This strip closes, from inside, the slot of a 12 mm pneumatic bore in a 593 mm barrel, against 8 bar in service and 12 bar on test, up to 60 °C. Measured from the bore's axis toward the slot, its two seats narrow from 4.8 mm apart at 5.5 to 2.8 mm at 7.0, and a 2.8 mm throat follows to 7.7, opening to 3.2 mm at 8.3, with free room to 8.6. A passing piston pulls it 5.9 mm into the bore on R30 arcs, led by a 1.2 mm keel on the middle of its back, with about 5 N of drag; it must stay in the slot without pressure, and a clamp grips it from 1.2 to 5.0 mm beyond each barrel end, with a tail left to pull; 5,000 a year.

The band must seal like rubber, bend at every pass and yet not creep along the slot. I extrude it in polyurethane of 98 Shore A round two 0.4 mm steel cords, which hold the 5 N of drag to about 0.2 mm of stretch.

- Its flanks match the seats. Its underside is hollow at R6, so it completes the round bore for the piston's seals.
- It is 1.2 mm thick over the throat: 12 bar then shear each edge at 1.2 × 1.4 / 1.2 = 1.4 MPa.
- Two ribs, 0.4 mm thick, stand up through the throat. Barbs of 0.15 mm spring past it and hold the band up before there is pressure. The ribs are 1.8 mm apart, so the keel runs between them.
- The length is 615 mm, which would leave 6 mm of tail beyond each clamp if the band lay straight. Its dip round the piston takes up about 1.6 mm, so about 5 mm is left at each end. The ribs are skived off the last 14 mm, so the clamps grip the whole width.

The part in FreeCAD (millimetres):

```python
"""Sealing band. 98 Shore A. Straight, as it is extruded round its cords; a keel on its back leads it into the bore as the piston passes."""

from math import sqrt
import FreeCAD as App
import Part
from FreeCAD import Vector

BORE = 12
LENGTH = 625
ENDS = (-1, 1)
CAP_L = 16
BARREL_L = LENGTH - 2 * CAP_L
THROAT_W = 2.8
THROAT_AT = 7
THROAT_TOP = 7.7
BAND_W, BAND_BACK, BAND_TOP, BAND_L = 4.8, 7.2, 8.4, BARREL_L + 22  # a tail of 6 stands out of each clamp while the band is straight; its dip takes 0.8 of that
RIB_T, RIB_ROOM, BARB, BARB_AT = 0.4, 0.1, 0.15, 8.05  # two ribs hold the band on its seats before there is pressure
BAND_CORD, CORD_Y, CORD_Z = 0.4, 1.1, 6.55  # two steel cords: 16 kN of axial stiffness, so 5 N of drag stretch the band by 0.2
SKIVE_L = 14  # the ribs are taken off both ends, so that the clamps grip the band's whole width
BAND_EDGE = sqrt(BORE**2 - BAND_W**2) / 2


def both_sides(half):
    """A symmetric outline from its rear half, listed from the bottom up."""
    return [(y, z) for y, z in half] + [(-y, z) for y, z in reversed(half)]


def on_seat(y):
    """The point of the band's seat bevel that lies so far from the slot's middle."""
    return y, BAND_EDGE + (THROAT_AT - BAND_EDGE) * (BAND_W - 2 * y) / (BAND_W - THROAT_W)


def band_section(x):
    """Its hollow underside completes the bore, and runs out in two thin edges on the seats. The ribs bend inward by their
    barbs' height to pass the slot's throat, and the keel that leads the band into the bore runs between them, on the band's back."""
    outer, crest = THROAT_W / 2 - RIB_ROOM, THROAT_W / 2 + BARB
    rib = [on_seat(outer), (outer, THROAT_TOP - BARB), (crest, BARB_AT), (outer, BAND_TOP), (outer - RIB_T, BAND_TOP), (outer - RIB_T, BAND_BACK)]
    points = [Vector(x, y, z) for y, z in both_sides([on_seat(BAND_W / 2), *rib])]
    underside = Part.Arc(points[-1], Vector(x, 0, BORE / 2), points[0]).toShape()
    return Part.Face(Part.Wire(Part.makePolygon(points).Edges + [underside]))


band = band_section(-BAND_L / 2).extrude(Vector(BAND_L, 0, 0))
cords = [
    Part.makeCylinder(BAND_CORD / 2, BAND_L, Vector(-BAND_L / 2, y, z), Vector(1, 0, 0))
    for y, z in both_sides([(CORD_Y, CORD_Z)])
]
skives = [
    Part.makeBox(2 * SKIVE_L, BAND_W, BAND_TOP, Vector(side * BAND_L / 2 - SKIVE_L, -BAND_W / 2, BAND_BACK))
    for side in ENDS
]

result = band.cut(cords + skives).removeSplitter()
Part.show(result)
```
